- Compound gear, second shaft of a servo's reduction. 200,000 a year.
- It turns on a fixed 1.5 mm ground steel pin and rests on a boss 3.6 mm across. Heights count from the boss's top, in mm.
- Driven by a brass pinion: 9 teeth, module 0.3, 20°, shift +0.4, centres 8.4, from −1.3 to +1.3; ratio 47:9.
- Drives a wheel: 49 teeth, module 0.3, 20°, shift −0.45, centres 9.0, from 1.25 to 3.55; ratio 49:11. That wheel passes over this gear.
- The next gear on the pin stands on top at 3.8, with a hub 2.6 across.
- The deck lies at −0.7, with a ring groove 0.3 deep at radius 3.3. A fixed tower stands 7.43 from the pin's axis.
- Load 12 mN m stalled; up to 3,100 rpm. Greased, 0 to 50 °C.

At 12 mN m the small teeth see 12 / 1.65 = 7.3 N. Over 2.3 × 0.3 mm, with a form factor near 0.35, that is about 30 MPa. Plain acetal bears this and slides well on steel, so no glass filling is needed at the fastest plastic gear.

The wheel has 47 teeth and is 1.2 mm thick. Its underside carries a 0.4 mm recess that drops over the boss. This lowers the wheel's upper face to 0.8 mm above the boss's top, 0.45 mm below the wheel that passes over it. The recess is tapered and clears the boss by 0.2 mm.

The pinion has 11 teeth, shifted out by 0.45, which leaves a 0.65 mm rim over the bore. It runs the full height to 3.8, where its end carries the next gear's hub. The bore is 1.53 mm, 0.03 mm over the pin.

Both rows of teeth lie in one mould half, so they stay true to each other. The gate goes on the underside at radius 3.3, where its stub runs in the deck's groove.

The model, in CadQuery:

```python
"""First gear. Stands on the boss of its pin, which reaches into its recess.

z = 0 is the wheel's underside, 0.4 mm below the boss's top.
"""

from math import acos, cos, pi, radians, sin, tan
import cadquery as cq

STAGE_1 = (0.3, 9, 47, 20, 0.4)
STAGE_2 = (0.3, 11, 49, 20, 0.45)
BACKLASH = 0.05  # taken off the wheels
GEAR_1_Z = 24.1
FACE_1 = 1.2
FACE_2 = 2.3
FACE_GAP = 0.45
RECESS_H, HUB_H = 0.4, 0.2  # under this gear for the pin's boss, and the next gear's thrust hub
GEAR_2_Z = GEAR_1_Z + FACE_1 + FACE_GAP
OUTPUT_Z = GEAR_2_Z + FACE_2 + FACE_GAP
GEAR_3_Z = OUTPUT_Z - HUB_H
PIN_D = 1.5
GEAR_PLAY = 0.03
GEAR_BORE = PIN_D + GEAR_PLAY
PIN_BOSS_R = 1.8
PIN_LEAD = 0.2
GEAR_ROOM = 0.2  # round the boss, in the recess


def gear_outline(z, module, count, pressure_angle, shift, thinned):
    """Involute teeth with rounded roots, the first tooth on +X."""
    angle, pitch = radians(pressure_angle), module * count / 2
    base, tip, root = pitch * cos(angle), pitch + module * (1 + shift), pitch - module * (1.25 - shift)
    foot = root + module / 4
    involute = lambda a: tan(a) - a
    half = lambda r: (pi / 2 + 2 * shift * tan(angle) - thinned / module) / count + involute(angle) - involute(acos(min(base / r, 1)))
    polar = lambda r, a: (r * cos(a), r * sin(a))
    radii = [foot + (tip - foot) * k / 5 for k in range(6)]
    gear = cq.Workplane("XY", origin=(0, 0, z)).moveTo(*polar(foot, -half(foot)))
    for k in range(count):
        middle = 2 * pi * k / count
        rising = [polar(r, middle - half(r)) for r in radii]
        falling = [polar(r, middle + half(r)) for r in reversed(radii)]
        gear = (
            gear.spline(rising[1:], includeCurrent=True)
            .threePointArc(polar(tip, middle), falling[0])
            .spline(falling[1:], includeCurrent=True)
            .threePointArc(polar(root, middle + pi / count), polar(foot, middle + 2 * pi / count - half(foot)))
        )
    return gear.close()


def pinion_outline(z, stage, thinned=0):
    return gear_outline(z, stage[0], stage[1], stage[3], stage[4], thinned)


def wheel_outline(z, stage, thinned=BACKLASH):
    return gear_outline(z, stage[0], stage[2], stage[3], -stage[4], thinned)


height = GEAR_3_Z - GEAR_1_Z
wheel = wheel_outline(0, STAGE_1).extrude(FACE_1)
pinion = pinion_outline(FACE_1, STAGE_2).extrude(height - FACE_1)

# recess, lead-in and bore
bore = (
    cq.Workplane("XZ")
    .polyline([
        (0, 0),
        (PIN_BOSS_R + GEAR_ROOM + RECESS_H, 0),
        (PIN_BOSS_R + GEAR_ROOM, RECESS_H),
        (GEAR_BORE / 2 + PIN_LEAD, RECESS_H),
        (GEAR_BORE / 2, RECESS_H + PIN_LEAD),
        (GEAR_BORE / 2, height),
        (0, height),
    ])
    .close()
    .revolve(360, (0, 0, 0), (0, 1, 0))
)

result = wheel.union(pinion).cut(bore)
```
